This limb joins a gripper to the pitch servo of a 160 g robot that hangs under wire mesh. Datum: gripper axis, X down the limb, Y along the axis, Z up.

- Two cheeks bolt on, inner faces at y = ±7, from x = 17.15 to 44. Each has a 9 mm spigot, 1.3 high, at x = 28, and 2 mm tapping screws at x = 28 and at x = 41, z = ±4.4. They enter up to 6.2 mm. Fingers turn nearer the axis.
- Pitch servo: shaft at x = 70.5 pointing to −Y, top face at y = −5. Case 23 × 12 × 17.5 deep, 6 mm of it beyond the shaft. Ear stubs 0.8 long, undersides 6.5 below the top face. Seal and cover skirt take the last 1.6 mm of depth.
- A board pad, 25 × 11, sticks underneath at x = 31.5.

Bending between gripper and servo: 0.11 N m, proof three times. Two a year, dry room.

Two a year rules out tooling, and the servo needs fine ledges, so I print the limb in resin as one piece. It stands on its lower edge, which keeps supports off the cheek faces and the ledges.

The gripper end is a block 14 mm wide and 16 high that fills the space between the cheeks. Recesses of 9.3 mm take the spigots with 0.15 mm a side, and 1.7 mm pilots take the screws. Two windows remove about 1.1 cm³.

The servo end is a box 27 × 16 × 15.9 mm with 1.85 mm walls round the case, down to 1.05 mm at the far end above the ledge. The ear stubs stop on ledges at their depth, so the servo goes in from the shaft side.

A tapered neck joins the two, with a 6.8 mm round hole through it. There the section is 8.1 mm wide and 16 high, a modulus of 8.1 × 16²/6 = 350 mm³. At proof load that gives 330/350, about 1 MPa, so the neck has ample strength.

The part in CadQuery (millimetres):

```python
"""Limb A."""

import cadquery as cq

CASE_L, CASE_W, CASE_H, CASE_NOSE = 23, 12, 17.5, 6
EAR_L = 0.8
EAR_Z = -6.5
CASE_X = CASE_L / 2 - CASE_NOSE
FIT = 0.15
LEAD_IN = 0.4
M2_PILOT = 1.7
BOX_L, BOX_W, BOX_R = 27, 16, 0.6
SKIRT_H, GASKET_T, GASKET_SQUEEZE = 0.8, 1, 0.2
BOX_END = CASE_X + BOX_L / 2
BOX_H = CASE_H - SKIRT_H - (GASKET_T - GASKET_SQUEEZE)
BLOCK_W, BLOCK_END = 14, 44
EYE_X = 28
SPIGOT_D, SPIGOT_H = 9, 1.3
CHEEK_SCREWS = [(41, -4.4), (41, 4.4)]
WINDOW_XS, WINDOW_L, WINDOW_H, WINDOW_R = (20.4, 36), 3.4, 12, 1
BLOCK_START = CASE_L - CASE_NOSE + FIT
LIMB_A, PITCH_DECK = 70.5, -5
NECK_HOLE_D = 6.8
PITCH_ON_A = cq.Location(cq.Plane(origin=(LIMB_A, PITCH_DECK, 0), xDir=(-1, 0, 0), normal=(0, -1, 0)))


def servo_box():
    return (
        cq.Workplane("XY", origin=(CASE_X, 0, 0))
        .rect(BOX_L, BOX_W)
        .extrude(-BOX_H)
        .edges("|Z")
        .fillet(BOX_R)
    )


def servo_room():
    """The way for a servo through its housing, with ledges for the stubs of its ears."""
    length, width = CASE_L + 2 * (EAR_L + FIT), CASE_W + 2 * FIT
    case = cq.Workplane("XY", origin=(CASE_X, 0, 0)).rect(CASE_L + 2 * FIT, width).extrude(-CASE_H)
    ears = cq.Workplane("XY", origin=(CASE_X, 0, 0)).rect(length, width).extrude(EAR_Z)
    lead_in = (
        cq.Workplane("YZ", origin=(CASE_X, 0, 0))
        .polyline([
            (-width / 2, -LEAD_IN),
            (width / 2, -LEAD_IN),
            (width / 2 + LEAD_IN, 0),
            (-width / 2 - LEAD_IN, 0),
        ])
        .close()
        .extrude(length / 2, both=True)
    )
    return case.union(ears).union(lead_in)


def gripper_block():
    """The end of a limb that lies between the cheeks of two finger housings."""
    windows = (
        cq.Workplane("XZ")
        .pushPoints([(x, 0) for x in WINDOW_XS])
        .rect(WINDOW_L, WINDOW_H)
        .extrude(BLOCK_W / 2, both=True)
        .edges("|Y")
        .fillet(WINDOW_R)
    )
    return (
        cq.Workplane("XY", origin=((BLOCK_START + BLOCK_END) / 2, 0, 0))
        .box(BLOCK_END - BLOCK_START, BLOCK_W, BOX_W)
        .cut(windows)
        .copyWorkplane(cq.Workplane("XZ", origin=(0, -BLOCK_W / 2, 0)))
        .pushPoints([(EYE_X, 0)])
        .cboreHole(M2_PILOT, SPIGOT_D + 2 * FIT, SPIGOT_H + 2 * FIT)
        .pushPoints(CHEEK_SCREWS)
        .hole(M2_PILOT)
        .copyWorkplane(cq.Workplane("ZX", origin=(0, BLOCK_W / 2, 0)))
        .pushPoints([(0, EYE_X)])
        .circle(SPIGOT_D / 2 + FIT)
        .cutBlind(-(SPIGOT_H + 2 * FIT))
    )


# Neck, with a round hole through it
neck_end = LIMB_A - BOX_END + BOX_R
neck = (
    cq.Workplane("XY")
    .polyline([
        (BLOCK_END, -BLOCK_W / 2),
        (neck_end, PITCH_DECK),
        (neck_end, PITCH_DECK + BOX_H),
        (BLOCK_END, BLOCK_W / 2),
    ])
    .close()
    .moveTo((BLOCK_END + neck_end) / 2, (2 * PITCH_DECK + BOX_H) / 4)
    .circle(NECK_HOLE_D / 2)
    .extrude(BOX_W / 2, both=True)
)

result = (
    gripper_block()
    .union(neck)
    .union(cq.Workplane(obj=servo_box().val().moved(PITCH_ON_A)))
    .cut(cq.Workplane(obj=servo_room().val().moved(PITCH_ON_A)))
)
```
